- The upright between two doors, and between the two drawers above them, in a cupboard's 19 mm front frame.
- Heights run from the top edge of the bottom rail, sideways sizes from the stile's centre line.
- The top rail's lower edge is at 1,050 mm. Both rails have a mortise 30.2 long, 7 wide and 22 mm deep, mid-thickness.
- A middle rail joins each edge at 935 mm; tenon 30 high, 6.8 thick, 21 mm long.
- Two drawer bearers meet the back at 1,005 mm, centred 15.5 mm either side. Their outer faces, 25 mm out, must be flush with the stile's edges. Tenons: 30 high, 6.8 thick, 11 mm long. One may press down with 340 N.
- Behind it, 12.5 mm either side, come screws for door stops (4.2 mm, at 25 and 885 mm) and catches (3 mm, at 731 and 755 mm).
- Dry room; 120 needed yearly.

The bearers' outer faces fix the width at 50 mm. I use 19 mm oak with upright grain, sawn and routed like any frame member, with a tenon 21 mm long at each end. The tenons are 30 mm wide and 6.8 mm thick, so they have shoulders on all four sides that hide the mortises.

The two middle rails enter opposite each other. Their mortises are 22 mm deep and leave 50 - 44 = 6 mm of wood between them, so longer tenons would nearly meet.

The bearers' mortises are cut from behind, 12 mm deep, which keeps 7 mm of wood in front and nothing to see. On the 30 x 6.8 mm tenon, 340 N is 1.7 MPa in shear.

All screw holes are blind: 3 mm pilots for the stops and 2 mm for the catches, each 15 mm deep, so 4 mm of the face stays whole.

CAD program (CadQuery, mm):

```python
"""Centre stile. Lies along x, with its upper end toward +x and its back toward +y.
Origin at its middle, 525 mm above the bottom rail's top edge. The heights of rails, drawers, doors, stops and pulls
in the constants run from the ground, 151 mm below that edge."""

import cadquery as cq

BOARD = 19
GROOVE, FIT, ROOM = 7, 0.2, 1  # width of mortises and grooves, play for glue, room at their bottom
TENON = 21
STUB = 11
SHOULDER = 10
TENON_T = GROOVE - FIT
SMALL_PILOT = (2, 15)
LARGE_PILOT = (3, 15)
WIDTH = 1040
HEIGHT = 1270
STILE = 62
RAIL = 50
FOOT_H = 101
DRAWER_OPENING = 90
CASE_H = HEIGHT - BOARD
JAMB_X = WIDTH / 2 - STILE
DRAWER_Z = CASE_H - RAIL - DRAWER_OPENING / 2
BOTTOM_RAIL_Z, MIDDLE_RAIL_Z, TOP_RAIL_Z = FOOT_H + RAIL / 2, DRAWER_Z - (DRAWER_OPENING + RAIL) / 2, CASE_H - RAIL / 2
CENTRE_STILE_L, CENTRE_STILE_Z = TOP_RAIL_Z - BOTTOM_RAIL_Z - RAIL, (TOP_RAIL_Z + BOTTOM_RAIL_Z) / 2
MORTISE_L, CORNER_HOLE, CORNER_INSET = RAIL - 2 * SHOULDER + FIT, 3.5, 0.75
CORNER_PITCH = MORTISE_L - 2 * CORNER_INSET, GROOVE - 2 * CORNER_INSET
BEARER_X = -JAMB_X - BOARD / 2, (BOARD - RAIL) / 2, (RAIL - BOARD) / 2, JAMB_X + BOARD / 2
GAP = 2
DOOR_H = MIDDLE_RAIL_Z - BOTTOM_RAIL_Z - RAIL - 2 * GAP
DOOR_Z = (MIDDLE_RAIL_Z + BOTTOM_RAIL_Z) / 2
STOP_Z = [DOOR_Z + s * (DOOR_H + 2 * GAP - RAIL) / 2 for s in (-1, 1)]
PULL_Z = 894
CATCH_SCREW_Z = (-12, 12)
CATCH_SCREW_X = RAIL / 4
SIDES = -1, 1
X, Y, Z = cq.Vector(1, 0, 0), cq.Vector(0, 1, 0), cq.Vector(0, 0, 1)


def mortise(out, along, point, depth):
    """Square-ended, so that it locates the tenon both ways; its corners are drilled out before it is routed."""
    return (
        cq.Workplane(cq.Plane(point, along, out))
        .rect(MORTISE_L, GROOVE)
        .extrude(-depth)
        .rarray(*CORNER_PITCH, 2, 2)
        .circle(CORNER_HOLE / 2)
        .extrude(-depth)
    )


def tenoned(span, tenon_l):
    """A rail along x, standing on edge, with a four-shouldered tenon at each end."""
    return (
        cq.Workplane("XY")
        .box(span, BOARD, RAIL)
        .box(span + 2 * tenon_l, TENON_T, RAIL - 2 * SHOULDER)
    )


stile = tenoned(CENTRE_STILE_L, TENON)
for s in SIDES:
    stile = stile.cut(mortise(Z * s, X, (MIDDLE_RAIL_Z - CENTRE_STILE_Z, 0, s * RAIL / 2), TENON + ROOM))
for x in BEARER_X[1:3]:
    stile = stile.cut(mortise(Y, X, (DRAWER_Z - CENTRE_STILE_Z, BOARD / 2, x), STUB + ROOM))

# Pilot holes, placed by (z, x) on the +y face
stile = (
    stile.copyWorkplane(cq.Workplane("ZX", origin=(0, BOARD / 2, 0)))
    .pushPoints([(s * CATCH_SCREW_X, PULL_Z - CENTRE_STILE_Z + dz) for s in SIDES for dz in CATCH_SCREW_Z])
    .hole(*SMALL_PILOT)
    .pushPoints([(s * CATCH_SCREW_X, z - CENTRE_STILE_Z) for s in SIDES for z in STOP_Z])
    .hole(*LARGE_PILOT)
)

result = stile
```
